This wall closes the rear of a heated vacuum chamber, a square stainless tube 254 mm inside and 264 mm outside, with outer corners of 12 mm radius, and it stands on the ends of the tube's walls. Seen from the front and measured from the chamber's axis, an outlet pipe with a spigot of 11.8 mm passes through it 103 mm to the left and 110 mm down, and a leg that bears half of 32 kg joins its outer face at the lower edge, within 80 mm of the middle. The atmosphere presses on it with 0.101 MPa at 220 °C, water vapour condenses on it when it is cold, no leak is allowed, and 400 are needed a year.

The atmosphere pushes this wall onto the tube's ends with 0.101 × 260² = 6.8 kN, so the welds have to seal more than to hold. What sizes the plate is bending. Held at its edges it sees 0.308 × 0.101 × 254² / 5² = 80 MPa at 5 mm thickness. At 4 mm it would be 125 MPa, too near the hot yield of about 140 MPa.

I use 304 stainless steel, like the tube, so that both grow alike and weld well. The plate is laser-cut flat and passivated with the finished chamber.

It is 260 mm square, 2 mm smaller than the tube on every side. That leaves a ledge for weld stitches outside, while 3 mm of each tube wall still lies under the plate. The tight weld runs inside, where no gap may hold vapour.

The outlet's hole is 12 mm, which gives its spigot 0.1 mm all round, close enough to weld without much filler.

CAD program (build123d, mm):

```python
"""Chamber back."""

from build123d import *

FOOT_H, DECK_Z = 5, 427
MID_Z = (FOOT_H + DECK_Z) / 2  # axis of chamber and door
BORE, WALL, CORNER_R = 254, 5, 7  # the tube's inside, wall and inner corner radius; this plate is as thick as the wall. The steel yields at 205 MPa cold and 140 at 220 C
OUTSIDE = BORE + 2 * WALL
WELD_STEP = 2
PORT_X = -103
PORT_Z = 106
PORT_HOLE = 12
UP = (Align.CENTER, Align.CENTER, Align.MIN)
CUT = Mode.SUBTRACT


def disc(d, z0, z1, at=((0, 0),), mode=Mode.ADD):
    with Locations(*[(x, y, z0) for x, y in at]):
        Cylinder(d / 2, z1 - z0, align=UP, mode=mode)


def bore(d, z0, z1, at=((0, 0),)):
    disc(d, z0, z1, at, CUT)


def rounded(w, h, r, z0, z1, at=((0, 0),), mode=Mode.ADD):
    with BuildSketch(Plane.XY.offset(z0)) as outline:
        with Locations(*at):
            RectangleRounded(w, h, r)
    extrude(outline.sketch, amount=z1 - z0, mode=mode)


def chamber_outline(gap, z0, z1, mode=Mode.ADD):
    """The outside of the chamber, larger by a gap all round."""
    rounded(OUTSIDE + 2 * gap, OUTSIDE + 2 * gap, CORNER_R + WALL + gap, z0, z1, mode=mode)


def on_wall(at):
    """A place (x, z) of the cabinet, from the chamber's axis."""
    return at[0], at[1] - MID_Z


with BuildPart() as back:
    chamber_outline(-WELD_STEP, -WALL, 0)
    bore(PORT_HOLE, -WALL, 0, [on_wall((PORT_X, PORT_Z))])

result = back.part
```
